A toothed belt in a robot's forearm runs on a pulley that is open at its outer end. This part keeps the belt on, and also holds the pulley on its shaft.

From the pulley's outer end face:
- The pulley is 56.2 mm over its teeth. The back of the belt runs at 59.6 mm diameter, and its edge is 2 mm inside the end face.
- The pulley's bore is 20 mm. The shaft ends 1 mm inside it and has an M6 thread in its end.
- A cover lies 13 mm away; the screw head, 6 mm high, must fit in that space too.
- The room is dry. The shaft turns both ways, with a key for the torque.

Each robot has two, so 600 a year.

A single disc can do both jobs. Its diameter is 62 mm, so it stands 1.2 mm above the back of the belt and the belt can't climb over it.

One M6 screw through a 6.6 mm hole draws the disc onto the end of the pulley. Since the shaft stops 1 mm short, the disc presses on the pulley and never on the shaft. That means it has to span the 20 mm bore under the screw's pull, so it is 4 mm thick where a mere belt guide could be thin sheet. Disc and screw head together take 10 of the 13 mm up to the cover.

Mild steel sheet, laser-cut, needs no further machining. Tumbling takes off the burr that would fray the belt's edge, and zinc keeps it from rusting.

The part in FreeCAD (millimetres):

```python
"""Driven pulley flange."""

import math
import FreeCAD as App
import Part
from FreeCAD import Vector

CLEARANCES = {3: 3.4, 4: 4.5, 5: 5.5, 6: 6.6, 8: 9, 10: 11, 12: 13.5, 16: 17.5}
BELT_PITCH = 5
DRIVEN_PULLEY = 36
PULLEY_FLANGE = 4


def pulley_r(teeth):
    """Over the tips; the cord lies 0.57 further out."""
    return teeth * BELT_PITCH / math.tau - 0.57


teeth = DRIVEN_PULLEY

flange = Part.makeCylinder(round(pulley_r(teeth) + 3), PULLEY_FLANGE)
bore = Part.makeCylinder(CLEARANCES[6] / 2, PULLEY_FLANGE + 2, Vector(0, 0, -1))

result = flange.cut(bore)
Part.show(result)
```
